A robot's battery pack lies in a closed bay and must not rattle, although its height varies from pack to pack. The pack is three round cells in a triangle, 69 mm long and 140 g, with one cell of 18.6 mm diameter uppermost. Nominally 2.1 mm is free between the top of that cell and the bay's flat roof.

From the middle of the pack, with x along it, four screw bosses hang from the roof at x = −31 and 29, and leave the space from y = −11 to 9 free between them. The part fills the gap, stays on the roof when the pack is changed, and must not press hard on the cells. The robot may be turned upside down for cleaning. It is needed 100,000 times a year.

The gap varies, so the part has to be a spring that is soft over a long stroke. Soft polyurethane foam does that: it gives about 3 kPa when squeezed by a third.

At 3 mm thick in a 2.1 mm gap it is squeezed by 30% over the top of the cell. The cell is round, so only a strip about 8 mm wide touches, and the force is at most 3 kPa × 50 × 8 mm² = 1.2 N. That stops rattling without loading the cells. With the robot upside down, the pack's 1.4 N squeezes the foam somewhat further.

The pad is 50 × 14 mm. The length spreads the support along the cell, and the extra width gives the glue more area on the roof while it still passes between the bosses. The outline is a plain rectangle with 2 mm corners, cut from sheet on a steel-rule die.

CAD program (build123d, mm):

```python
"""Battery pad."""

from build123d import *

FOAM = 3


def outline(corners):
    """A closed outline through corners (x, y) or (x, y, radius)."""
    area = sum(a[0] * b[1] - b[0] * a[1] for a, b in zip(corners, [*corners[1:], corners[0]]))
    with BuildSketch() as sketch:
        Polygon(*[c[:2] for c in corners[::1 if area > 0 else -1]], align=None)
        for x, y, r in (c for c in corners if len(c) > 2 and c[2]):
            fillet(sketch.vertices().sort_by_distance((x, y, 0))[0], r)
    return sketch.face()


def rect(x0, x1, y0, y1, r=0):
    return outline([(x0, y0, r), (x1, y0, r), (x1, y1, r), (x0, y1, r)])


def box(x, y, width, depth, r=0):
    return rect(x - width / 2, x + width / 2, y - depth / 2, y + depth / 2, r)


def pad(sketches, z0, z1, draft=0, mode=Mode.ADD):
    """Extrudes sketches that lie at z0 to z1, narrowing by the draft."""
    neutral, solids = Plane((0, 0, z0), z_dir=(0, 0, z1 - z0)), []
    for sketch in sketches if isinstance(sketches, list) else [sketches]:
        solid = extrude(Pos(0, 0, z0) * sketch, abs(z1 - z0), dir=neutral.z_dir, mode=Mode.PRIVATE).solid()
        solids.append(solid.draft([side for side in solid.faces() if abs(side.normal_at().Z) < 0.5], neutral, draft) if draft else solid)
    add(solids, mode=mode)


with BuildPart() as foam:
    pad(box(0, 0, 50, 14, 2), 0, FOAM)

result = foam.part
```
